Design the through shaft of a conveyor's undriven end drum. Distances are from the drum's middle.

The drum body is a tube 1,160 long, closed at each end by a disc 9.5 thick whose outer face is at 580. The discs will be joined permanently to your shaft. Two self-aligning pillow blocks carry it, centred at 615, with a bore of 25.4 and set screws; their inner rings end at 635. Four belts pull the drum with 2.4 kN in all, and it turns at about 80 rpm. No torque is taken off. There is fine wood dust, and the bearings are sealed. One per machine, 40 a year.

With the bearing bore given, what remains is the steel, the length and whether 25.4 mm is strong enough. Each end carries 1.2 kN, and from the bearing's middle to the disc's middle is 40 mm. That is 48 N m on a modulus of 1,609 mm³, or 30 MPa, reversing with each turn. It is a modest stress beside a weld.

The discs are welded on, so I choose mild steel S235: a medium-carbon shaft steel would harden next to the weld, and this load doesn't need its strength. The bar is 1,290 mm long, so it stands 10 mm out of each inner ring and the set screws bear on full diameter. Both ends have a 0.3 mm chamfer to start them into the rings. It needs no shoulders or keyways, so it is only sawn and deburred, then oiled.

The model, in CadQuery:

```python
"""Tail drum shaft."""

import cadquery as cq

BREAK = 0.3  # on cut edges that a hand meets, where the piece is too large to tumble
DRUM_SHAFT_HALF = 645
d = 25.4
start = -DRUM_SHAFT_HALF
end = DRUM_SHAFT_HALF

result = (
    cq.Workplane("YZ")
    .workplane(offset=start)
    .circle(d / 2)
    .extrude(end - start)
    .faces("|X")
    .edges()
    .chamfer(BREAK)
)
```
